This part closes the underside of a toy aircraft's foam nose and ties nose, camera pod and frame together. 50,000 a year.

Datum: the camera's tilt axis on the centre plane; x aft, z up.
- Foam recess: flat ceiling at z 16.6, from x -20.5 aft, 39.6 wide.
- The outside continues the foam's skin: half width 16.5 at x -20.5, 19.5 at x 15.5, 18.5 at x 40.5; underside at z 3.3 to 3.5.
- The pod's rim meets it at z 8.4, from x -7.15 aft. Two 1.7 x 5 thread-forming screws come up at x 13.5 and 21.5, entering by 3.8.
- Frame tongue: z 6.2 to 7.4, with the same screw up at x 43.1. The frame's arm starts at x 46.2.
- Camera trunnions, 3 across, lie 7.6 to 9.1 each side of centre in cradles open upward; they must not lift out.
- A foam pad 4.2 thick presses on the camera's 10.8 drum.
- A hard landing pushes the pod up with 5.4 N.

The cover is a tray of 1 mm ABS, injection moulded and open upward, so one straight pull forms it. Its outside follows the nose's skin. Its rim is glued against the foam ceiling; some 200 mm² of rim spreads the 5.4 N at about 0.03 MPa.

Behind x -7.6 I cut the underside flat at z 8.4, which gives the pod a level face. The chin's rear face leans aft with its draft, to x -7.38 at the flat, which leaves a gap of 0.23 mm to the pod's front edge. A cut from x -7.3 would bring the face to x -7.08 there, and overlap that edge by 0.07 mm. The part ahead of it stays full depth as a chin. The flat also carries the foam pad: the drum's top is 3 mm below, so the pad is squeezed by 1.2 mm.

Two small keepers reach down from the flat to z 1.6, 0.1 mm above the trunnions, and shut the cradles when the pod goes on.

Three bosses with 1.35 mm holes take the screws. The rear one also reaches 1 mm below the flat to stand on the frame's tongue. Three windows in the floor save plastic where the pod covers them.

The part in CadQuery (millimetres):

```python
"""Nose cover. X runs aft and Z up; the camera's tilt axis, the brief's datum, lies here at x -165.5, z 19."""

import math
import cadquery as cq

WALL = 1.2
COVER_WALL = 1
DRAFT = 1
INSIDE_R = 0.4
SCREW_L = 5
PILOT_D = 1.35
BOSS_D = 3.8
ARM = 79
OPENING_FOOT = 15
CHINE = [(-232, 32.3), (-216, 32.6), (-186, 36.4), (-4, 36.4), (57, 38.8), (80, 34.5), (95, 33.2), (160, 30.6)]
BELLY_Z = 26.4
FUSELAGE = [(-231.5, 0.8, 31.6, 33), (-230.5, 2.6, 29.8, 34.8), (-228, 4.4, 28, 36.5), (-224, 6, 26.8, 38.2), (-218, 8, 25.6, 40.4),
            (-208, 11, 24.2, 43.5), (-195, 14.5, 23, 47.5), (-186, 16.5, 22.5, 50), (-170, 18.8, 22.3, 53.5), (-150, 19.5, 22.3, 56.5),
            (-125, 18.5, 22.5, 58.5), (-100, 17.5, 23, 59)]
FUSELAGE_FULL = (0.55, 0.44)  # above and below the chine: 0.55 is an ellipse, 1 nearly square
SHOULDER_FOOT = 35.6
FRAME_Z = BELLY_Z - WALL
TONGUE_SCREW_X = -122.4
NOSE_COVER_X = (-186, -119.5)
NOSE_COVER_TOP = SHOULDER_FOOT
POD_TOP = 27.4
PIVOT, CHEEK_R = (-165.5, 0, 19), 7
POD_SCREWS = [(-152, 0), (-144, 0)]  # up through the pod
CHIN_WINDOWS = [(-159, -140.5, 3.6, 8.8), (-138.5, -128, -3, 3)]  # in the nose cover, where the pod closes it
DRUM_HALF = 7.6
TRUNNION_D = 3
PIVOT_PLAY = 0.2


def rectangle(x0, x1, y0, y1):
    return [(x0, y0), (x1, y0), (x1, y1), (x0, y1)]


def centred(x, y, long, wide):
    return rectangle(x - long / 2, x + long / 2, y - wide / 2, y + wide / 2)


def drafted(outline, z0, z1, draft=DRAFT):
    """A prism on an anticlockwise outline at z0 that narrows toward z1."""
    prism = cq.Workplane("XY", origin=(0, 0, z0)).polyline(outline).close().extrude(abs(z1 - z0), taper=draft)
    return prism if z1 > z0 else prism.mirror("XY", (0, 0, z0))


def post(x, y, d, z0, z1):
    """A round boss, d across at z0, that narrows toward z1."""
    high = abs(z1 - z0)
    tip = d / 2 - high * math.tan(math.radians(DRAFT))
    return cq.Workplane(obj=cq.Solid.makeCone(d / 2, tip, high, cq.Vector(x, y, z0), cq.Vector(0, 0, z1 - z0)))


def height(line, x):
    """Height at x of a line through points that run aft."""
    k = min(max(sum(p[0] <= x for p in line), 1), len(line) - 1)
    (x0, z0), (x1, z1) = line[k - 1], line[k]
    return z0 + (z1 - z0) * (x - x0) / (x1 - x0)


def chine(x):
    """Height of the body's widest line at x."""
    return height(CHINE, x)


def even(rows, count):
    """Rows at even steps, on curves that pass through the given ones and never overshoot them."""
    steps = [math.hypot(b[0] - a[0], max(abs(v - u) for u, v in zip(a[1:], b[1:]))) for a, b in zip(rows, rows[1:])]
    rates = [[(v - u) / h for u, v in zip(a, b)] for a, b, h in zip(rows, rows[1:], steps)]
    slopes = [rates[0], *([2 * p * q / (p + q) if p * q > 0 else 0 for p, q in zip(a, b)] for a, b in zip(rates, rates[1:])), rates[-1]]
    ends, out = [sum(steps[:i]) for i in range(len(steps) + 1)], []
    for i in range(count):
        s = i * ends[-1] / (count - 1)
        k = min(sum(end <= s for end in ends), len(steps)) - 1
        t, h = (s - ends[k]) / steps[k], steps[k]
        out.append([(1 + 2 * t) * (1 - t) ** 2 * a + t * (1 - t) ** 2 * h * p + t * t * (3 - 2 * t) * b + t * t * (t - 1) * h * q
                    for a, b, p, q in zip(rows[k], rows[k + 1], slopes[k], slopes[k + 1])])
    return out


def lofted(rows, section, count):
    return cq.Solid.makeLoft([section(*row) for row in even(rows, count)])


def oval(x, y0, y1, z0, z1, mid, full):
    """A section across X, widest at height mid, with draft both ways from there."""
    y, half, edges = (y0 + y1) / 2, (y1 - y0) / 2, []
    for high, k in zip((z1 - mid, z0 - mid), full):
        lean = min(math.tan(math.radians(2 * DRAFT)) * abs(high), half / 4) * k
        poles = [(half, 0), (half - lean, k * high), (k * (half - lean), high), (0, high)]
        quarter = [[sum(math.comb(3, i) * (j / 6) ** i * (1 - j / 6) ** (3 - i) * p[c] for i, p in enumerate(poles)) for c in (0, 1)] for j in range(7)]
        points = [cq.Vector(x, y + u, mid + v) for u, v in quarter] + [cq.Vector(x, y - u, mid + v) for u, v in quarter[-2::-1]]
        tangents = [cq.Vector(0, -lean / 2, way * k * high / 2) for way in (1, -1)]
        edges.append(cq.Edge.makeSpline(points, tangents, parameters=list(range(13)), scale=False))
    return cq.Wire.assembleEdges(edges)


def fuselage_section(x, half, z0, z1, inset=0):
    return oval(x, inset - half, half - inset, z0 + inset, z1 - inset, chine(x), FUSELAGE_FULL)


def nose_shell(wall):
    """The underside of the nose, inside a wall of that thickness, with a flat for the pod."""
    if wall:
        hull = lofted(FUSELAGE[5:], lambda *row: fuselage_section(*row, 1.13 * wall), 16)  # an oval's wall is thinnest on the slant
    else:
        hull = lofted(FUSELAGE, fuselage_section, 48)
    return (
        cq.Workplane(obj=hull)
        .intersect(drafted(rectangle(NOSE_COVER_X[0] + wall, NOSE_COVER_X[1] - wall, -30, 30), NOSE_COVER_TOP, OPENING_FOOT))
        # the chin's rear face leans aft with its draft: 0.6 at the cut's foot leaves 0.23 to the pod's front edge
        .cut(drafted(rectangle(PIVOT[0] - CHEEK_R - 0.6 - wall, -ARM, -30, 30), OPENING_FOOT, POD_TOP + wall))
    )


room = nose_shell(COVER_WALL).edges().filter(lambda edge: edge.Center().z < NOSE_COVER_TOP - 0.1).fillet(INSIDE_R)
cover = nose_shell(0).cut(room)

side_window, middle_window = [
    cq.Workplane("XY", origin=(0, 0, POD_TOP)).polyline(rectangle(*window)).close().extrude(COVER_WALL).edges("|Z").fillet(1.5)
    for window in CHIN_WINDOWS
]
cover = cover.cut(side_window).cut(side_window.mirror("XZ")).cut(middle_window)

# boss for the frame's tongue, keepers over the camera's trunnions and bosses for the pod's screws
cover = cover.union(post(TONGUE_SCREW_X, 0, BOSS_D + 0.2, POD_TOP, FRAME_Z + SCREW_L + 1))
cover = cover.union(post(TONGUE_SCREW_X, 0, BOSS_D + 0.2, POD_TOP, BELLY_Z))
cover = cover.cut(
    cq.Workplane("XY", origin=(TONGUE_SCREW_X, 0, BELLY_Z)).circle(PILOT_D / 2).extrude(FRAME_Z + SCREW_L + 1 - BELLY_Z)
)
keeper = drafted(centred(PIVOT[0], DRUM_HALF + PIVOT_PLAY + 0.55, TRUNNION_D - 0.1, 1.1), POD_TOP, PIVOT[2] + (TRUNNION_D + PIVOT_PLAY) / 2, draft=0.6)
cover = cover.union(keeper).union(keeper.mirror("XZ"))
for x, y in POD_SCREWS:
    cover = cover.union(post(x, y, BOSS_D + 0.2, POD_TOP, POD_TOP + SCREW_L))
cover = cover.cut(cq.Workplane("XY", origin=(0, 0, POD_TOP)).pushPoints(POD_SCREWS).circle(PILOT_D / 2).extrude(SCREW_L))

result = cover
```
